A telescope has a laser transmitter board on top and a sensitive receiver board underneath, and each needs a screen between it and the chamber in the middle. From the telescope's pivot, x across (counted the other way on the underside) and y along: each board is 42 x 106 mm and stands on four M2.5 spacers, 5 mm high, at (±17, ±49.5); the screen goes under the spacers, on the flat rim of the chamber. An 8 mm optical module at x 0 sticks up as much as 1 mm past that rim, at y −38.5 on one side and −37 on the other. An 8 mm motor stands 8 mm across and 6 mm along from it. Two adjusting screws sit at x −10, 4 and 12.5 mm along from the module, and must stay within reach of a key. Module and motor may shift by 0.6 mm; the screws stay where they are. One pattern for both sides, 4,000 a year.

Thin sheet is enough for a screen, and the spacers clamp it without further screws. It is 0.5 mm stainless 304, laser cut, which suits two pieces per instrument and leaves the cut-outs easy to change.

The plate is 106 mm long like the board. Both long edges are bent up to 4.5 mm, which stiffens the sheet over the open chamber and screens most of the gap under the board. The rims stand 42.4 mm apart, just outside the edges of the 42 mm board, and end 1 mm below it.

Module and motor stand past the rim, so they need a window, which their leads also use. To serve both sides it is centred between the two module places, at y −37.75. It has 1.8 mm of margin round each body: 0.75 for the offset, 0.6 for adjustment, and 0.45 left as clearance. Two 4 mm holes let a key through to the adjusting screws. The spacers' studs pass 2.9 mm holes.

CAD program (OpenSCAD, mm):

```openscad
// Shield.

$fn = 96;
eps = 0.01;

CORNERS = [[1, 1], [-1, 1], [-1, -1], [1, -1]];
CLEARANCE = 2.9;  // M2.5
LASER_Y = -38.5;
ECHO_Y = -37;
MODULE_D = 8;
MOTOR_AT = [8, 6];
HOLDER_SCREWS = [[-10, 4], [-10, 12.5]];
SHIELD_T = 0.5;
RANGE_BOARD_X = 21;
RANGE_BOARD_Y = 53;
SPACERS = [for (c = CORNERS) [c[0] * 17, c[1] * 49.5]];

SHIELD_X = RANGE_BOARD_X + 0.2;
SHIELD_Y = RANGE_BOARD_Y;
SHIELD_BEND = 0.6;
SHIELD_H = 4.5;

BEAM_Y = (LASER_Y + ECHO_Y) / 2;
KEY_HOLES = [for (s = HOLDER_SCREWS) [s[0], BEAM_Y + s[1]]];

// A rectangle between these sides, with corner radius r.
module rounded(x0, x1, y0, y1, r) {
    offset(r) offset(delta = -r)
        translate([x0, y0]) square([x1 - x0, y1 - y0]);
}

// A trough with bottom corners of radius r about the bend centres, and straight legs above them.
module trough(r, leg) {
    half = SHIELD_X - SHIELD_BEND;
    translate([0, SHIELD_T + SHIELD_BEND]) hull() {
        for (sx = [-1, 1])
            translate([sx * half, 0]) circle(r);
        translate([-half - r, 0]) square([2 * (half + r), leg]);
    }
}

// The bent sheet, seen along its length.
module bend_section() {
    leg = SHIELD_H - SHIELD_T - SHIELD_BEND;
    difference() {
        trough(SHIELD_BEND + SHIELD_T, leg);
        trough(SHIELD_BEND, leg + 1);
    }
}

// A window over the module and the motor, and a hole over each screw of their holder.
module piercings(margin) {
    rounded(-margin, MOTOR_AT[0] + margin,
            BEAM_Y - margin, BEAM_Y + MOTOR_AT[1] + margin, 2);
    for (p = KEY_HOLES)
        translate(p) circle(2);
}

module shield() {
    difference() {
        rotate([90, 0, 0])
            linear_extrude(2 * SHIELD_Y, center = true) bend_section();
        translate([0, 0, -eps]) linear_extrude(SHIELD_T + 2 * eps) {
            piercings(MODULE_D / 2 + 1.8);
            for (p = SPACERS)
                translate(p) circle(d = CLEARANCE);
        }
    }
}

shield();
```
